We need side pieces that tie switchable magnets to the carrier plate of a portable robot's base. Each magnet has two, on opposite faces.

Take the middle of the magnet's face at floor level as datum. The face is 60 mm wide and 46 mm high, with M6 threads 12 mm deep at 21 mm either side and 14 mm up. The magnet's poles lie left and right of the middle, so anything magnetic across them steals pull.

The 10 mm carrier lies on top at 46 mm. Its countersunk M5 × 20 screws come down 21 mm either side, 5 mm out from the face. The carrier's edge is 15 mm out.

The magnet lets go at 2.7 kN, so allow 1.35 kN upward per piece. The floor is steel plate with spatter and grit on it. We need 3,600 a year.

The piece bridges both poles, so steel would short part of the magnet's flux. Aluminium 6061-T6 doesn't. It is milled from flat bar, tumbled and painted black.

It is 60 mm wide and 10 mm thick, which puts the M5 threads in the middle of its thickness and stays inside the carrier's edge. The threads are 12 mm deep, since the M5 × 20 screws reach about 10 mm below the carrier. Two 6.6 mm holes take M6 screws into the magnet.

The lower edge stops 4 mm above the floor, so that grit or a weld bead under it can't lift the poles off the plate. The lower corners have a 9 mm radius.

Strength is no issue: across the two M6 holes, 1,350 / ((60 − 13.2) × 10) is 2.9 MPa. The outer face has a 24 × 16 mm recess, 2 mm deep.

CAD program (FreeCAD, mm):

```python
"""Cheek, drawn lying on its inner face. The origin is the middle of the magnet's face at floor level; y is the height above the floor, and z (UP) points out from the magnet."""

import FreeCAD as App
import Part
from FreeCAD import Vector
from math import radians, tan

PITCH = {2: 0.4, 2.5: 0.45, 3: 0.5, 4: 0.7, 5: 0.8, 6: 1, 8: 1.25, 10: 1.5}
CLEAR = {2: 2.4, 2.5: 2.9, 3: 3.4, 4: 4.5, 5: 5.5, 6: 6.6, 8: 9}
DRILL_POINT = 140
MAGNET = (60, 72, 46)
CHEEK, CHEEK_LOW, CHEEK_ROUND, CHEEK_SCREWS, CHEEK_SCREW_HIGH, CHEEK_RECESS = 10, 4, 9, (-21, 21), 14, (24, 16, 2)
UP = Vector(0, 0, 1)
DOWN = Vector(0, 0, -1)


def tapped(at, way, d, depth):
    """Cutter for a blind tapped hole, with the deeper drill that goes before the tap."""
    r, core, deep = d / 2, (d - PITCH[d]) / 2, depth + 2 * PITCH[d]
    tip = deep + core / tan(radians(DRILL_POINT / 2))
    points = [(0, -1), (r, -1), (r, depth), (core, depth), (core, deep), (0, tip), (0, -1)]
    section = Part.Face(Part.makePolygon([Vector(x, 0, z) for x, z in points]))
    cutter = section.revolve(Vector(0, 0, 0), UP, 360)
    cutter.Placement = App.Placement(at, App.Rotation(UP, way))
    return cutter


def passing(at, way, screw, depth):
    """Cutter for a clearance hole, running 1 mm out at both ends."""
    return Part.makeCylinder(CLEAR[screw] / 2, depth + 2, at - way, way)


def cheek_blank():
    half = MAGNET[0] / 2
    blank = Part.makeBox(MAGNET[0], MAGNET[2] - CHEEK_LOW, CHEEK, Vector(-half, CHEEK_LOW, 0))
    # the two upright edges at the floor end
    corners = [e for e in blank.Edges
               if abs(e.CenterOfMass.z - CHEEK / 2) < 1e-6 and abs(e.CenterOfMass.y - CHEEK_LOW) < 1e-6]
    return blank.makeFillet(CHEEK_ROUND, corners)


def cheek_recess():
    length, width, depth = CHEEK_RECESS
    height = depth + 1  # stands 1 mm proud of the outer face
    low = CHEEK - depth
    recess = Part.makeBox(length, width, height, Vector(-length / 2, MAGNET[2] - 1.5 * width, low))
    corners = [e for e in recess.Edges if abs(e.CenterOfMass.z - (low + height / 2)) < 1e-6]
    return recess.makeFillet(3.5, corners)


def cheek_holes():
    magnet = [passing(Vector(x, CHEEK_SCREW_HIGH, CHEEK), DOWN, 6, CHEEK) for x in CHEEK_SCREWS]
    top = [tapped(Vector(x, MAGNET[2], CHEEK / 2), Vector(0, -1, 0), 5, 12) for x in CHEEK_SCREWS]
    return magnet + top


part = cheek_blank().cut(cheek_recess())
for hole in cheek_holes():
    part = part.cut(hole)

result = part.removeSplitter()
Part.show(result)
```
